Two hydraulic pipes run along each side of a rock breaker's boom, their centres 159 and 211 mm above the boom's axis, and this part holds one plastic clamp for each of them. It sits on the flat outer face of a steel side plate whose upper edge lies about 110 mm above that axis near the boom's head, and near its foot slopes from about 110 to 133 mm across the part's width, so the clamps stand above the plate. The clamps are 30 mm wide, 50 and 42 mm long, and each is held by two M6 screws, 33 and 26 mm apart, that reach up to 13 mm past the clamp's foot; pipe and oil weigh under 5 kg, but the breaker shakes them all day, and 160 are needed a year.

Both clamps sit above the side plate's edge, so they need a flat bar that starts on the plate and stands up past it. One bar for both pipes keeps their spacing right.

It is cut from 15 mm S355, 40 mm wide and 184 mm long with 5 mm corners, then drilled in a jig, welded on and painted. It runs from 55 to 239 mm above the boom's axis. The lower 55 mm or so, and up to 78 mm near the boom's foot, lie on the side plate for the weld, and the top passes the upper clamp by 7 mm. The width leaves 5 mm beside each clamp.

Four M6 threads go right through, in pairs 33 and 26 mm apart about the pipes' centres. The 15 mm thickness holds the longest screw's 13 mm, so no nuts are needed behind.

The model, in FreeCAD:

```python
"""Clamp tab. The origin is the middle of its back face, 147 mm above the boom's axis; y runs up, z away from the side plate."""

import FreeCAD as App
import Part
from FreeCAD import Vector

HAMMER_LINE = dict(y=159, clamp=(50, 36, 33))
TILT_LINE = dict(y=211, clamp=(42, 33, 26))
TAB_Y, TAB_SIZE, TAB_T = 147, (40, 184), 15


def tap_through(spots, size, thickness):
    return [Part.makeCylinder(size / 2, thickness + 2, Vector(x, y, -1)) for x, y in spots]


BOOM_LINES = (HAMMER_LINE, TILT_LINE)


def clamp_screws(pipe):
    return [(0, side * pipe["clamp"][2] / 2) for side in (-1, 1)]


TAB_HOLES = tap_through([(x, pipe["y"] - TAB_Y + y) for pipe in BOOM_LINES for x, y in clamp_screws(pipe)], 6, TAB_T)

width, height = TAB_SIZE
tab = Part.makeBox(width, height, TAB_T, Vector(-width / 2, -height / 2, 0))
tab = tab.makeFillet(5, [e for e in tab.Edges if e.BoundBox.ZLength > TAB_T / 2])
tab = tab.cut(TAB_HOLES)

result = tab
Part.show(result)
```
